Oil wiped off a moving belt has to be caught and led back under the skimmer's housing. You design the channel; its inner walls, end plate and spout are separate and get welded to it.

Datum: x = 0 in the belt's plane, y = 0 at the housing front, z = 0 at the lid plate's top.
- Belt: 50.8 wide, runs vertically from y = -58.4 to -7.6, and must slide in from the front.
- Tunnel, in the housing's foot: 73 wide, roof at z = 40.5, y = 4 to 108. A tab of the foot, 7 wide, hangs at x = 0, y = 1 to 2.5, down to z = 32. It has to enter between the inner walls along the belt's slot and centre the channel. A screw enters from the right at y = 95, z = 28, into a standoff 8 long that clinches in a 7.1 hole. A support stands at y = 16, z = 12.4.
- Two rubber wipers, 56 long, clip onto walls 1 thick. Their seats lie 29 from the belt and 19 above the channel's underside.

It carries 6 L/h of mineral oil by gravity, on a lid up to 1° out of level. 1,500 a year.

The floor has to fall on a lid that may lean the wrong way, so I set it at 3°, which keeps at least 2°. Over 181 mm that costs 9.5 mm of height. The sides grow from 22 to 31.5 mm, so that the rim stays level at z = 39, under the tunnel's roof.

The channel is a U of 1 mm stainless 316, laser cut and folded, 59 mm wide. This puts the side walls 29 mm from the belt and leaves 7 mm to the tunnel wall, which the clinched standoff fills.

A slot 8 mm wide runs 76 mm back from the front edge and lets the belt in. It ends at y = 3.9, behind the foot's tab, which has 0.5 mm of play on each side. Its mouth is rounded to 13 mm on both sides, which leads the thin strip in without catching. Each side wall has a notch 56.6 mm long, with its floor 19 mm above the underside, that places the wiper along the belt.

The part in OpenSCAD (millimetres):

```openscad
// Trough, drawn with its floor level and the middle of its lower front edge at the origin.
// In place that edge lies at y = -72, z = 17, and the floor falls 3 degrees to the rear.

$fn = 96;

SHEET = 1.5;
FOOT_W = 76;
TROUGH_SCREW_Y = 95;
TROUGH_SCREW_Z = 28;
TROUGH_T = 1;
TROUGH_L = 181;
TROUGH_H = 22;
FALL = 3;
STANDOFF_D = 7.1;  // the clinch nut for the trough's screw, which spaces it off the foot
STANDOFF_L = 8;
TROUGH_W = FOOT_W - 2 * (SHEET + STANDOFF_L - TROUGH_T);
TROUGH_Y = -72;  // its lower front edge
TROUGH_Z = 17;
BELT_SLOT_W = 8;  // the flared mouth leads in the foot's tab and the belt
BELT_SLOT_L = 76;
MOUTH_R = 13;
END_H = TROUGH_H + TROUGH_L * tan(FALL);
WIPER_Y = 36.5;  // a notch in each wall places its wiper on the belt
NOTCH_Z = 19;
NOTCH_PLAY = 0.6;
WIPER_L = 56;
SCREW_DY = TROUGH_SCREW_Y - TROUGH_Y;
SCREW_DZ = TROUGH_SCREW_Z - TROUGH_Z;
TROUGH_NUT_AT = [
    TROUGH_W / 2,
    SCREW_DY * cos(FALL) - SCREW_DZ * sin(FALL),
    SCREW_DY * sin(FALL) + SCREW_DZ * cos(FALL)
];
eps = 0.01;

// Upright rectangle with its two lower corners rounded.
module round_bottomed(width, bottom, top, r) {
    hull() {
        for (x = [-1, 1] * (width / 2 - r))
            translate([x, bottom + r]) circle(r);
        translate([-width / 2, top - 1]) square([width, 1]);
    }
}

// Section of a folded U; the inside radius is one thickness.
module channel(t, width, height) {
    difference() {
        round_bottomed(width, 0, height, 2 * t);
        round_bottomed(width - 2 * t, t, height + 1, t);
    }
}

// In place the rim lies level while the floor falls to the spout.
module side() {
    difference() {
        polygon([[0, 0], [TROUGH_L, 0], [TROUGH_L, END_H], [0, TROUGH_H]]);
        translate([WIPER_Y - (WIPER_L + NOTCH_PLAY) / 2, NOTCH_Z])
            square([WIPER_L + NOTCH_PLAY, END_H]);
    }
}

module belt_slot() {
    offset(r = TROUGH_T)
        square([BELT_SLOT_W - 2 * TROUGH_T, 2 * (BELT_SLOT_L - TROUGH_T)], center = true);
    // flared mouth
    difference() {
        translate([-BELT_SLOT_W / 2 - MOUTH_R, -eps])
            square([BELT_SLOT_W + 2 * MOUTH_R, MOUTH_R + eps]);
        for (x = [-1, 1] * (BELT_SLOT_W / 2 + MOUTH_R))
            translate([x, MOUTH_R]) circle(MOUTH_R);
    }
}

difference() {
    intersection() {
        translate([0, TROUGH_L, 0])
            rotate([90, 0, 0])
                linear_extrude(TROUGH_L)
                    channel(TROUGH_T, TROUGH_W, END_H);
        rotate([90, 0, 90])
            linear_extrude(2 * TROUGH_W, center = true)
                side();
    }
    translate([0, 0, -eps])
        linear_extrude(TROUGH_T + 2 * eps)
            belt_slot();
    translate(TROUGH_NUT_AT)
        rotate([0, 90, 0])
            translate([0, 0, -TROUGH_T - eps])
                cylinder(d = STANDOFF_D, h = TROUGH_T + 2 * eps);
}
```
